This is the fixed part of a small outrunner motor on a racing quadcopter: it joins stator and bearings to the frame. Heights count from the frame's top face, on the motor's axis. Two 1.5 x 4 x 2 mm ball bearings sit at z = 0 to 2 and 3.2 to 5.2, and the thin outer rings must not be distorted. The stator core, with a 5 mm bore and a flat 2.35 mm from the axis, occupies z = 2.9 to 5.7. Three M1.6 screws on a 6.6 mm circle come up from below to z = 1.7. Outside a radius of 3.2 mm the coils hang down to z = 2.25, and three 0.9 mm wires drop from them midway between two screws. The rotor pulls up on the lower bearing with 1.1 N, and the stator reacts 10.7 mN m. We need 12,000 a year, for use in dust and dry weather.

Both bearings and the stator must share one axis, so tube and seats are turned from 6061-T6 bar. The seats are 4.02 mm, for bonding: a press fit would squeeze the thin rings. Between them a shoulder with a 3.3 mm bore, 1.2 mm long, takes the rotor's upward pull from the lower bearing.

The tube is 4.96 mm across, with a milled flat 2.33 mm from the axis that clocks the stator. Its wall there is still 0.32 mm. A 5.6 mm hub sets the stator's height at 2.9 mm.

The foot is a 9.8 mm disc, 2 mm thick, which leaves 0.25 mm under the coils. Three scallops of 4 mm radius cut it back to three tapped lugs, saving mass and letting the wires pass.

The model, in CadQuery:

```python
"""Motor base."""

import cadquery as cq

M16 = 1.6
MOTOR_PCD = 6.6
GLUE_GAP = 0.02
STATOR_BORE = 5
STATOR_FLAT = 2.35  # from the axis: it lines up the sheets, and clocks the stator on its base
SHEET_T = 0.35
SHEETS = 8
STATOR_Z = 2.9
STATOR_H = SHEETS * SHEET_T
BASE_D, BASE_T, BASE_HUB_D, BASE_BORE, SCALLOP_R, LUGS = 9.8, 2, 5.6, 3.3, 4, 3
TUBE_D, TUBE_FLAT, TUBE_TOP = STATOR_BORE - 2 * GLUE_GAP, STATOR_FLAT - GLUE_GAP, STATOR_Z + STATOR_H
BEARING_D = 4
BEARING_W = 2
BEARING_TOP = 5.2
LEAD_IN = 0.1
BEARING_SEAT = BEARING_D + GLUE_GAP  # bonded, since a press would distort the thin ring

hub = cq.Workplane("XY").circle(BASE_HUB_D / 2).extrude(STATOR_Z)
tube = cq.Workplane("XY").circle(TUBE_D / 2).extrude(TUBE_TOP).faces(">Z").edges().chamfer(LEAD_IN)
flat = cq.Workplane("XY", origin=(TUBE_FLAT, 0, STATOR_Z)).box(1, TUBE_D, STATOR_H, centered=(False, True, False))

base = (
    cq.Workplane("XY")
    .circle(BASE_D / 2)
    .extrude(BASE_T)
    .polarArray(BASE_HUB_D / 2 + LEAD_IN + SCALLOP_R, 180 / LUGS, 360, LUGS)
    .circle(SCALLOP_R)
    .cutBlind(BASE_T)
    .union(hub)
    .union(tube)
    .faces(">Z")
    .workplane(origin=(0, 0, 0))
    .cboreHole(BASE_BORE, BEARING_SEAT, TUBE_TOP - BEARING_TOP + BEARING_W)
    .faces("<Z")
    .workplane(origin=(0, 0, 0))
    .cboreHole(BASE_BORE, BEARING_SEAT, BEARING_W)
    .edges("<Z or >Z")
    .filter(lambda e: e.geomType() == "CIRCLE" and abs(e.radius() - BEARING_SEAT / 2) < 1e-3)
    .chamfer(LEAD_IN)
    .cut(flat)
    .faces(">Z")
    .workplane(origin=(0, 0, 0))
    .polarArray(MOTOR_PCD / 2, 0, 360, LUGS)
    .hole(M16)
)

result = base
```
